The 2.4 GHz radio on a small drone's main board needs a metal screen against the noise of the motors' switching. Measured from the middle of the screened area on the board's top face, the ground pads lie under walls 7.5 mm to each side and 15 mm to each end. On both long sides they are centred at -6.5, 3.4 and 12.6 mm along the length; on both ends they are 5.2 mm to each side of the middle. Signal tracks cross under the walls between the pads. A foam block begins 8.2 mm to one side. The screen is reflowed with the other parts, must not go on the wrong way round, and carries no load. The plan is for 100,000 boards a year.

What matters here is a closed metal lid that solders well and touches nothing but ground. Nickel silver takes solder without plating. Sheet of 0.3 mm, folded down on four sides in a progressive die, gives a lid of 15 x 30 x 2.8 mm.

Ten feet, each 1.6 mm wide, stand on the ten pads and hold the rest of the rim 0.3 mm above the tracks. The pads along the sides are not symmetrical, so a lid turned end for end misses them. Its outline and end feet are the same both ways, so they neither prevent that nor show it from above: a turned lid still solders by its four end feet, while its six side feet stand among the tracks. So the die also punches a 1 mm hole through the top, on the centre line and 12 mm from the middle toward the end with the feet at 12.6 mm, for the placing machine and the inspection to check.

The strip carries the lid through the die by the middle of its long sides, which leaves a 4 mm gap in each. The corners are open too, so the sides fold without tearing. No opening between feet is longer than 10 mm, less than a tenth of the 125 mm wavelength.

CAD program (FreeCAD, mm):

```python
"""Shield. A lid with its four sides folded down; the long ones have a gap where the strip carried it. Feet on the ground pads hold its rim clear of the tracks. A hole in the top shows which way round it lies."""

import math

import FreeCAD as App
import Part
from FreeCAD import Vector

SHIELD_SIZE = (15, 30, 2.8)
SHIELD_T = 0.3
SHIELD_GAP = 4
SHIELD_CORNER = 1.0
SHIELD_MARK_Y, SHIELD_MARK_D = 12, 1  # the hole, near the end with the feet at 12.6
SIDE_FEET, END_FEET, FOOT_W, FOOT_H = (-6.5, 3.4, 12.6), (-5.2, 5.2), 1.6, 0.3  # the shield's feet, along its sides from their middles

(w, l, h), t = SHIELD_SIZE, SHIELD_T


def folded(half, start, end):
    """The top with a side folded down at x = -half and x = half, from y = start to y = end."""
    x, z = half - 2 * t, h - 2 * t  # the centre of the bend

    def line(x1, z1, x2, z2):
        return Part.LineSegment(Vector(x1, start, z1), Vector(x2, start, z2)).toShape()

    def bend(side, r):
        d = r * math.sqrt(0.5)
        return Part.Arc(
            Vector(side * (x + r), start, z),
            Vector(side * (x + d), start, z + d),
            Vector(side * x, start, z + r),
        ).toShape()

    profile = Part.Wire([
        line(-half, 0, -half, z),
        bend(-1, 2 * t),
        line(-x, h, x, h),
        bend(1, 2 * t),
        line(half, z, half, 0),
        line(half, 0, half - t, 0),
        line(half - t, 0, half - t, z),
        bend(1, t),
        line(x, h - t, -x, h - t),
        bend(-1, t),
        line(t - half, z, t - half, 0),
        line(t - half, 0, -half, 0),
    ])
    return Part.Face(profile).extrude(Vector(0, end - start, 0))


top = Part.makeBox(w - 4 * t, l - 4 * t, t, Vector(2 * t - w / 2, 2 * t - l / 2, h - t))
sides = []
for angle, half, spans in (
    (0, w / 2, ((SHIELD_GAP / 2, l / 2 - SHIELD_CORNER), (SHIELD_CORNER - l / 2, -SHIELD_GAP / 2))),
    (90, l / 2, ((SHIELD_CORNER - w / 2, w / 2 - SHIELD_CORNER),)),
):
    for start, end in spans:
        sides.append(folded(half, start, end).rotated(Vector(0, 0, 0), Vector(0, 0, 1), angle))
shield = top.multiFuse(sides).removeSplitter()

relief = Part.makeBox(w, l, FOOT_H, Vector(-w / 2, -l / 2, 0))
for y in SIDE_FEET:
    relief = relief.cut(Part.makeBox(w, FOOT_W, FOOT_H, Vector(-w / 2, y - FOOT_W / 2, 0)))
for x in END_FEET:
    relief = relief.cut(Part.makeBox(FOOT_W, l, FOOT_H, Vector(x - FOOT_W / 2, -l / 2, 0)))
shield = shield.cut(relief)

shield = shield.cut(Part.makeCylinder(SHIELD_MARK_D / 2, h, Vector(0, SHIELD_MARK_Y, 0)))

result = shield.removeSplitter()
Part.show(result)
```
